- Joins the cabinet's cables to a welding robot's base, and houses the encoder battery and earth points.
- Datum: centre of the base's 56 mm cable passage, on its upright face; x across, y up.
- Base: four M6 threads at x ±42, y ±46, under a 104 × 112 mm gasket.
- Connector plate: 280 × 130 mm, centred on the datum, with a gasket and eight M5 screws at x ±131 and ±90, y ±56. Its sockets reach 7 mm inside the rim.
- Inside: a board on four M3 screws, 48 × 32 mm apart, centred at (96, 16); a battery strap on M5 at (-104, ±28); earth lugs on M5 at y -28, x 58, 78, 98 and 118.
- Twelve leads, up to 8 mm thick, need 50 mm between floor and sockets.
- The mounting surface is 70 mm below the datum.
- Dusty welding shop, IP54. Only plugs and cables load it.
- 600 a year.

The box needs a flat sealing face at each end and many threaded bosses, which favours a casting. At 600 a year I choose sand-cast A356; a die would cost too much. It is moulded mouth down over one core, with 1.2° of draft.

The mouth follows the plate, 280 × 130 mm, which leaves 5 mm above the mounting surface. Walls are 5 mm, with 13 mm bosses for the plate's M5 screws. The floor is 9 mm, because the M6 screws' seats are sunk 2 mm into it and it carries the box. A depth of 73 mm leaves 57 mm between floor and sockets for the leads.

Board, battery strap and earth lugs stand on bosses 6 mm above the floor. Their holes are blind, with at least 2 mm of metal left at the bottom, so they open no way in for water. Only the floor, rim and boss tops are faced.

CAD program (CadQuery, mm):

```python
"""Connector box."""

import math
import cadquery as cq

PITCH = {3: 0.5, 4: 0.7, 5: 0.8, 6: 1, 8: 1.25, 10: 1.5, 12: 1.75}
TAP_DRILL = {3: 2.5, 4: 3.3, 5: 4.2, 6: 5, 8: 6.8, 10: 8.5, 12: 10.2}
CLEAR_DRILL = {3: 3.4, 4: 4.5, 5: 5.5, 6: 6.6, 8: 9, 10: 11, 12: 13.5}
COUNTERBORE = {3: 6.5, 4: 8, 5: 10, 6: 11, 8: 15, 10: 18, 12: 20}
DRILL_POINT = 0.3  # length of a 118 degree point, in diameters
LEAD_IN = 0.5
DRAFT = 1.2
BOSS_DRAFT = 3


def down(x, y, z):
    return cq.Plane((x, y, z), (1, 0, 0), (0, 0, -1))


def corners(width, height, x=0, y=0):
    return tuple((x + i * width / 2, y + j * height / 2) for i, j in ((1, 1), (-1, 1), (-1, -1), (1, -1)))


SADDLE_SCREWS = 56
NECK_BORE = 56
NECK_SCREWS = corners(84, 92)
BOX_WIDTH, BOX_HEIGHT, BOX_DEPTH, BOX_R, BOX_EDGE, BOX_WALL, BOX_FLOOR, BOX_BOSS = 280, 130, 73, 7, 4, 5, 9, 13
PLATE_SCREWS = (*corners(BOX_WIDTH - 18, BOX_HEIGHT - 18), *corners(180, BOX_HEIGHT - 18))
MOUNT_Z, MOUNT_WALL = BOX_FLOOR + 6, 2.5
BOARD_AT = (96, 16)
BOARD_HOLES = corners(48, 32, *BOARD_AT)
BATTERY_AT = (-104, 0)
BATTERY_HOLES = tuple((BATTERY_AT[0], BATTERY_AT[1] + k * SADDLE_SCREWS / 2) for k in (-1, 1))
EARTH_AT, EARTH_PITCH, EARTH_POINTS = (58, -28), 20, 4  # a row of bosses, one for each earth lead
EARTH_HOLES = tuple((EARTH_AT[0] + k * EARTH_PITCH, EARTH_AT[1]) for k in range(EARTH_POINTS))
BOX_MOUNTS = ((BOARD_HOLES, 3, 8), (BATTERY_HOLES, 5, 8), (EARTH_HOLES, 5, 9))  # places, thread size, thread length


def tap(body, z, at, m, thread):
    """Cuts tapped holes down from height z."""
    d, depth = TAP_DRILL[m], thread + 3 * PITCH[m]
    hole = (
        cq.Workplane("XZ")
        .polyline(
            [
                (0, 0.5),
                (m / 2, 0.5),
                (m / 2, -thread),
                (d / 2, -thread),
                (d / 2, -depth),
                (0, -depth - DRILL_POINT * d),
            ]
        )
        .close()
        .revolve(360, (0, 0, 0), (0, 1, 0))
    )
    for x, y in at:
        body = body.cut(hole.translate((x, y, z)))
    return body


def box_casting():
    outside = cq.Sketch().rect(BOX_WIDTH, BOX_HEIGHT).vertices().fillet(BOX_R)
    casting = (
        cq.Workplane(down(0, 0, BOX_DEPTH))
        .placeSketch(outside)
        .extrude(BOX_DEPTH, taper=DRAFT)
        .faces("<Z")
        .edges()
        .fillet(BOX_EDGE)
    )

    mouth = (
        cq.Sketch()
        .rect(BOX_WIDTH - 2 * BOX_WALL, BOX_HEIGHT - 2 * BOX_WALL)
        .push(PLATE_SCREWS)
        .circle(BOX_BOSS / 2, mode="s")
        .reset()
        .clean()
        .vertices()
        .fillet(6)
    )
    room = (
        cq.Workplane(down(0, 0, BOX_DEPTH))
        .placeSketch(mouth)
        .extrude(BOX_DEPTH - BOX_FLOOR, taper=DRAFT)
        .faces("<Z")
        .edges()
        .fillet(3)
    )
    casting = casting.cut(room)

    # bosses, rooted 1 mm into the floor
    height = MOUNT_Z - BOX_FLOOR + 1
    for at, m, _ in BOX_MOUNTS:
        d = m + 2 * MOUNT_WALL + 2 * (m > 3)
        root = d / 2 + height * math.tan(math.radians(BOSS_DRAFT))
        bosses = (
            cq.Workplane("XY", origin=(0, 0, BOX_FLOOR - 1))
            .pushPoints(at)
            .circle(root)
            .extrude(height, taper=BOSS_DRAFT)
        )
        casting = casting.union(bosses)

    floor = casting.faces("|Z").faces(cq.selectors.NearestToPointSelector((0, 0, BOX_FLOOR))).val()
    boss_edges = [e for wire in floor.innerWires() for e in wire.Edges()]
    return casting.newObject(boss_edges).fillet(2)


box = (
    box_casting()
    .faces("<Z")
    .workplane(origin=(0, 0, 0))
    .hole(NECK_BORE)
    .faces("<Z")
    .edges("%CIRCLE")
    .edges(cq.selectors.RadiusNthSelector(-1))
    .chamfer(LEAD_IN)
    .copyWorkplane(cq.Workplane("XY", origin=(0, 0, BOX_FLOOR)))
    .pushPoints(NECK_SCREWS)
    .cboreHole(CLEAR_DRILL[6], COUNTERBORE[6], 2)
)
box = tap(box, BOX_DEPTH, PLATE_SCREWS, 5, 11)
for at, m, thread in BOX_MOUNTS:
    box = tap(box, MOUNT_Z, at, m, thread)

result = box
```
